Design the body of a cylinder-gas regulator, 3,000 a year. Heights are from the panel face.

- Panel: two M5 screws, 36 mm apart on the flow line.
- Ends: tubes 12.7 x 9.4 mm, butt-welded at height 21, 31 mm either side of the vertical axis.
- From below: a 12 mm seat against a roof at 44; an 11.9 mm spring holder, whose 1.5 mm radius shoulder seals on a 15.5 mm circle at 15.8; an M22 x 1.5 plug reaching 12.
- On top: a thin metal diaphragm sealed at height 51 on a 54 mm circle, pressed down with 15 kN by an M60 x 1.5 nut through a clamp ring, whose 55.9 mm skirt reaches down to 49.35 and centres ring and diaphragm on the body. A 57 x 2 O-ring at height 40 seals in the nut's 60.9 mm skirt.

Gas at 240 bar, 360 in proof, enters below the seat. It leaves above it, under 10 bar, through 5 mm² of valve. No thread or rubber may touch it.

Clean gas and welding call for 316L, turned from bar, milled, drilled and electropolished. The holder seals in a cone sloping 30 degrees, so the plug's thread below it stays dry. Plug thread, cone and seat pocket open the same way and can be cut in one chucking.

The 14 mm valve bore leaves about 1 mm round the holder for gas. A 5 mm hole feeds it. A 6 mm hole, 17 mm off the axis, takes gas from the diaphragm chamber down to the outlet, leaving 7 mm of wall beside the valve bore.

The diaphragm seals on a lapped bead 0.2 mm wide: 15 kN on 34 mm² is 440 MPa. Inside it the shelf curves away at 40 mm radius, so the foil rolls instead of creasing.

Each weld spigot stands 1.7 mm proud in a 120 degree dish that admits the torch. The M60 thread's relief, 57.8 mm across, is also the O-ring groove, and squeezes the cord by about 22%.

The model, in CadQuery:

```python
"""Body. lap: what the lathe leaves on the bead."""

from math import radians, sqrt, tan
import cadquery as cq

EDGE, DRILL_POINT = 0.4, 118  # broken edges, and the floors of drilled holes
RELIEF_W, RELIEF_OUT, RELIEF_IN = 2.65, 2.2, 0.6  # thread reliefs: width, under a male and over a female thread
PILOT_OVER = 0.7
BODY_D, BODY_H = 64, 37.3
FOOT_D, FOOT_H, FOOT_AF = 45, 5, 36
MOUNT_D, MOUNT_GAP, MOUNT_TAP, MOUNT_CORE, MOUNT_DEPTH = 5, 36, 9, 4.2, 12  # M5 panel holes
BODY_THREAD = 60
GROOVE_Z = 39
BODY_TOP = 49
LAND_Z, LAND_D, LAND_W, LAND_H, REGISTER_D = 51, 54, 0.2, 0.05, 55.8  # the lapped bead on which the diaphragm seals
SHELF_D, CHAMBER_D, CHAMBER_Z = 52, 48, 48
ORIFICE_D, WELL_D, WELL_H = 3.6, 5, 2  # from the seat up to the chamber
VALVE_D, VALVE_TOP = 14, 32
SEAL_CONE_D, SEAL_CONE_Z, SEAL_SLOPE = 20, 14.5, 30  # the cone in which the spring holder seals
PORT_Z = 21
PORT_END, INLET_D, OUTLET_D, OUTLET_Y = 13, 5, 6, -17  # gas passages
DISH_D, DISH_Y, DISH_ANGLE, WELD_Y, DISH_FILLET = 21.6, 29.3, 120, 31, 1.5  # room for the torch round each weld spigot
TUBE_D = 12.7
WELD_BORE = 9.4
SEAT_Z = 35
SEAT_D = 12
SEAT_H = 9
PLUG_THREAD = 22
BODY_CROWN = 40


def drilled(start, into, d, depth):
    """A hole from the start that ends in the drill's point."""
    start, into = cq.Vector(start), cq.Vector(into)
    point = cq.Solid.makeCone(d / 2, 0, d / 2 / tan(radians(DRILL_POINT / 2)), start + into * depth, into)
    return cq.Workplane(obj=cq.Solid.makeCylinder(d / 2, depth, start, into)).union(point)


def sag(radius, run):
    """How far an arc leaves its tangent over that run."""
    return radius - sqrt(radius**2 - run**2)


lap = 0

slope = tan(radians(SEAL_SLOPE))
land, shelf_z = LAND_D / 2, LAND_Z - LAND_H
crown_run = (SHELF_D - CHAMBER_D) / 2
thread, groove = BODY_THREAD / 2, (BODY_THREAD - RELIEF_OUT) / 2
pilot = (BODY_THREAD + PILOT_OVER) / 2
plug, relief = PLUG_THREAD / 2, (PLUG_THREAD + RELIEF_IN) / 2
well_z = CHAMBER_Z - WELL_H

# half section: the crown and bead, down the outside, and up through the bores
body = (
    cq.Workplane("XZ")
    .moveTo(CHAMBER_D / 2, shelf_z - sag(BODY_CROWN, crown_run))
    .threePointArc(
        (SHELF_D / 2 - crown_run / 2, shelf_z - sag(BODY_CROWN, crown_run / 2)),
        (SHELF_D / 2, shelf_z),
    )
    .lineTo(land - LAND_W, shelf_z)
    .lineTo(land, LAND_Z + lap)
    .lineTo(land + LAND_W, LAND_Z + lap)
    .lineTo(REGISTER_D / 2, LAND_Z - EDGE)
    .lineTo(REGISTER_D / 2, BODY_TOP)
    .lineTo(thread - RELIEF_OUT / 2, BODY_TOP)
    .lineTo(thread, BODY_TOP - RELIEF_OUT / 2)
    .lineTo(thread, GROOVE_Z + RELIEF_W)
    .lineTo(groove, GROOVE_Z + RELIEF_W)
    .lineTo(groove, GROOVE_Z)
    .lineTo(pilot, GROOVE_Z)
    .lineTo(pilot, BODY_H)
    .lineTo(BODY_D / 2 - EDGE, BODY_H)
    .lineTo(BODY_D / 2, BODY_H - EDGE)
    .lineTo(BODY_D / 2, FOOT_H + EDGE)
    .lineTo(BODY_D / 2 - EDGE, FOOT_H)
    .lineTo(FOOT_D / 2, FOOT_H)
    .lineTo(FOOT_D / 2, EDGE)
    .lineTo(FOOT_D / 2 - EDGE, 0)
    .lineTo(plug + EDGE, 0)
    .lineTo(plug, EDGE)
    .lineTo(plug, SEAL_CONE_Z - RELIEF_W)
    .lineTo(relief, SEAL_CONE_Z - RELIEF_W)
    .lineTo(relief, SEAL_CONE_Z)
    .lineTo(SEAL_CONE_D / 2, SEAL_CONE_Z)
    .lineTo(VALVE_D / 2, SEAL_CONE_Z + (SEAL_CONE_D - VALVE_D) / 2 * slope)
    .lineTo(VALVE_D / 2, VALVE_TOP)
    .lineTo(SEAT_D / 2, VALVE_TOP + (VALVE_D - SEAT_D) / 2 / slope)  # leads the seat into its pocket
    .lineTo(SEAT_D / 2, SEAT_Z + SEAT_H)
    .lineTo(ORIFICE_D / 2, SEAT_Z + SEAT_H)
    .lineTo(ORIFICE_D / 2, well_z - (WELL_D - ORIFICE_D) / 2 / tan(radians(DRILL_POINT / 2)))
    .lineTo(WELL_D / 2, well_z)
    .lineTo(WELL_D / 2, CHAMBER_Z)
    .lineTo(CHAMBER_D / 2, CHAMBER_Z)
    .close()
    .revolve(360, (0, 0, 0), (0, 1, 0))
)

# flats on the foot
body = body.cut(
    cq.Workplane("XY")
    .pushPoints([(FOOT_AF, 0), (-FOOT_AF, 0)])
    .rect(FOOT_AF, 2 * FOOT_AF)
    .extrude(FOOT_H)
)

flare = BODY_D / 2 - DISH_Y + 1  # the dish runs out past the body
for side in (1, -1):
    outward, inward = cq.Vector(0, side, 0), cq.Vector(0, -side, 0)
    dish = cq.Vector(0, side * DISH_Y, PORT_Z)
    body = body.cut(
        cq.Workplane(obj=cq.Solid.makeCone(
            DISH_D / 2, DISH_D / 2 + flare * tan(radians(DISH_ANGLE / 2)), flare, dish, outward
        ))
    )
    body = body.union(cq.Workplane(obj=cq.Solid.makeCylinder(TUBE_D / 2, WELD_Y - DISH_Y, dish, outward)))
    body = body.faces(cq.selectors.NearestToPointSelector(dish.toTuple())).edges().fillet(DISH_FILLET)
    body = body.cut(drilled((0, side * WELD_Y, PORT_Z), inward, WELD_BORE, WELD_Y - PORT_END))

    foot = (0, side * MOUNT_GAP / 2, 0)
    body = body.cut(drilled(foot, (0, 0, 1), MOUNT_CORE, MOUNT_DEPTH))
    body = body.cut(cq.Workplane("XY", origin=foot).circle(MOUNT_D / 2).extrude(MOUNT_TAP))

body = body.cut(drilled((0, PORT_END, PORT_Z), (0, -1, 0), INLET_D, PORT_END - VALVE_D / 2 + 1))  # inlet to the valve bore
body = body.cut(drilled((0, OUTLET_Y, CHAMBER_Z), (0, 0, -1), OUTLET_D, CHAMBER_Z - PORT_Z))  # chamber to the outlet

result = body
```
